Gripper plates for an underwater hand, 24 a year plus as many mirrored. Two plates, one of each hand, make a finger; two fingers close on each other.

Origin is the plate's pivot, a 10 mm bronze sleeve. x points to the tip, and the hand's centreline is at y = -20. There a 6 mm cross pin, shared by all four plates, slides from 3 mm behind the pivots (shut) to 6 mm ahead (open). Shutting, it pulls with 1.38 kN in all.

The fingers must clamp a 19 mm bar and cut a 6 mm rope. The opposite plate passes 0.1 mm from your flat face. M3 spacers hold the pair together, wherever you like. The tip may reach 90 mm. Sea water.

The outline does all the work, so it is laser cut from 3 mm 316 and blackened. Only the cutter is ground.

The cross pin runs in a 6.24 mm slot, long enough for the 20 to 20.9 mm between pin and pivot over the stroke. Each plate gets 345 N there. The thinnest wall beside the slot is 3.9 mm.

From the pose with the cross pin level with the pivots, shutting turns the finger by 8.5°. Teeth between 37 and 62 mm out lie 10 to 15 mm from the centreline in that pose and close well inside the bar's 9.5 mm radius. The tip hooks inwards, 83 mm out.

Near the pivot, where force is greatest, a 15 mm blade stands 1 mm short of the centreline in the same pose and passes its partner as the hand shuts. It is bevelled at 40° away from the flat face. 316 cannot be hardened by heat, so it will want regrinding. Two 3.4 mm holes take the spacers.

CAD program (build123d, mm):

```python
"""Finger."""

import math
from build123d import *

UP = (0, 0, 1)
CLEAR = {2: 2.4, 3: 3.4, 4: 4.5, 5: 5.5, 6: 6.6, 8: 9, 10: 11}
CROSS_PIN_D = 6
JAW_PIVOT_Y = 20
FINGER_T = 3
JAW_TEETH, BLADE_Y = [corner for k in range(4) for corner in ((62 - 7 * k, -7 - k), (58.5 - 7 * k, -5.5 - k))], -19
FINGER = [(-8, 9, 7), (40, 12, 40), (68, 7, 25), (84, -7, 1.5), (79, -10, 1.5), (66, -5, 3), *JAW_TEETH, (30, BLADE_Y), (15, BLADE_Y), (13, -11, 1), (7, -11, 1), (7, -30, 5), (-8, -30, 5)]
FINGER_TIES, BLADE_ANGLE = [(24, 2), (53, 2.5)], 40


def at(point, out=UP, across=None):
    """The place at a point whose z axis is out."""
    return Plane(origin=point, x_dir=across, z_dir=out).location


def level(points, z):
    return [(x, y, z) for x, y in points]


def outline(corners):
    """A sketch through corners (u, v) or (u, v, radius)."""
    if sum(a[0] * b[1] - a[1] * b[0] for a, b in zip(corners, [*corners[1:], corners[0]])) < 0:
        corners = corners[::-1]
    with BuildSketch(mode=Mode.PRIVATE) as sketch:
        Polygon(*[c[:2] for c in corners], align=None)
        for u, v, r in (c for c in corners if len(c) > 2 and c[2]):
            fillet(sketch.vertices().sort_by_distance((u, v, 0))[0], r)
    return sketch.sketch


def belt_round(discs):
    """A sketch stretched round discs (u, v, radius), given counter-clockwise."""
    runs = []
    for (u, v, r), (p, q, s) in zip(discs, [*discs[1:], discs[0]]):
        a = math.atan2(q - v, p - u) - math.acos((r - s) / math.hypot(p - u, q - v))
        runs.append((Vector(u + r * math.cos(a), v + r * math.sin(a)), Vector(p + s * math.cos(a), q + s * math.sin(a))))
    with BuildSketch(mode=Mode.PRIVATE) as sketch:
        with BuildLine():
            for (a, b), (c, _) in zip(runs, [*runs[1:], runs[0]]):
                Line(a, b)
                TangentArc(b, c, tangent=b - a)
        make_face()
    return sketch.sketch


def slab(shape, low, high, plane=Plane.XY, mode=Mode.ADD):
    """Extrudes a sketch, or a list of corners, between two heights over a plane."""
    sketch = outline(shape) if isinstance(shape, list) else shape
    extrude(plane.offset(low) * sketch, amount=high - low, dir=plane.z_dir, mode=mode)


def holes(points, out, d, depth):
    """Holes from points on a face that looks along out."""
    with Locations(*[at(p, out) for p in points]):
        Cylinder(d / 2, depth, align=(Align.CENTER, Align.CENTER, Align.MAX), mode=Mode.SUBTRACT)


with BuildPart() as finger:
    slab(FINGER, 0, FINGER_T)
    holes([(0, 0, FINGER_T)], UP, 10.25, FINGER_T)
    holes(level(FINGER_TIES, FINGER_T), UP, CLEAR[3], FINGER_T)
    slab(belt_round([(0, y - JAW_PIVOT_Y, CROSS_PIN_D / 2 + 0.12) for y in (1, -3)]), 0, FINGER_T, mode=Mode.SUBTRACT)
    slab([(BLADE_Y, 0.2), (BLADE_Y + (FINGER_T - 0.2) / math.tan(math.radians(BLADE_ANGLE)), FINGER_T), (BLADE_Y, FINGER_T)], 10, 45, Plane.YZ, Mode.SUBTRACT)  # rope cutter

result = finger.part
```
